A satellite antenna on the tail of a snow robot is held by a bought claw clamp, and the clamp needs a horizontal bar to grip. The bar stands square on a small steel plate; from that plate's face, the clamp's middle is 42 mm out and it is 32 mm wide over its pins. The claw fits a round of 25 mm. Clamp, mast and antenna weigh about 1 kg, centred 240 mm above the bar, and jolts may reach five times that from any side. It stays outdoors in salt all winter, and 30 robots are built a year with one bar each.

The clamp's claw decides the outside: 25 mm round, which is a stock tube size. The bar is sawn from 25 x 2 mm tube in mild steel S235 and welded to its plate, so the saw need only leave square ends. Bare mild steel would rust in the salt, so bar and plate are painted together after welding, before the plug goes in.

Strength hardly matters. A sideways jolt of five times 10 N, 240 mm up, is 12 N m, which gives about 16 MPa in this section. A solid bar would only add weight at the tail, and the 2 mm wall is thick enough to weld easily.

The clamp reaches from 26 to 58 mm off the plate. At 69 mm long, the bar leaves 11 mm beyond it, so the claw grips over its full width and can still be shifted a little. The open end takes a standard plug for this tube, to keep slush out.

CAD program (CadQuery, mm):

```python
"""Claw bar."""

import cadquery as cq

CLAW_BAR = (25, 2, 69)


def round_tube(d, wall, length):
    return cq.Workplane("XY").circle(d / 2).circle(d / 2 - wall).extrude(length)


result = round_tube(*CLAW_BAR)
```
